What holds the battery holder on our robot car? Two of this part, one on each side.

Datum: axle x = 0, car's middle y = 0. Below are two flat ABS decks, each from x = -6.1 to 20.3 and 13 mm wide, centred on y = ±17.2. Each has a 4.5 mm opening at x = 10.3. Above is the flat ABS underside of the holder, x -11.5 to 20.5 and 51.8 mm across the car. The gap between them may be 1 to 3 mm, and the decks may differ slightly in height.

Three cells lie across the car at x = -6.9, 4.5 and 15.9. Children pull them out at the middle with up to 10 N, and the holder must stay put. The line cannot use wet glue. Indoor use; 40,000 a year.

Without wet glue, and with two decks that may not be level, I use foam with adhesive on both faces, die-cut from the roll. At 2 mm thick it can take up small differences in height.

The pad fills the deck: 26 x 12 mm, with 1 mm corners. Length along x matters most, because the worst pull is at the front cell, 13.9 mm from the pads' middle at x = 7. Two pads give 624 mm², so 10 N pulls with 0.016 MPa directly. The offset adds 10 x 13.9 x 13 / 35,150 = 0.051 MPa at the front edge, 0.067 in all. Whether the adhesive holds that after years of cell changes is to be tested. The pad simply bridges the deck's small opening.

The model, in FreeCAD:

```python
"""Foam tape. The origin is the middle of the pad's underside, which lies on the deck at x = 7, y = 17.2 or -17.2 on the car."""

import FreeCAD as App
import Part
from FreeCAD import Vector

TAPE = (26, 12, 2)

tape = Part.makeBox(*TAPE, Vector(-TAPE[0] / 2, -TAPE[1] / 2, 0))
corners = [e for e in tape.Edges if abs(e.CenterOfMass.z - TAPE[2] / 2) < 1e-6]
tape = tape.makeFillet(1, corners)

result = tape
Part.show(result)
```
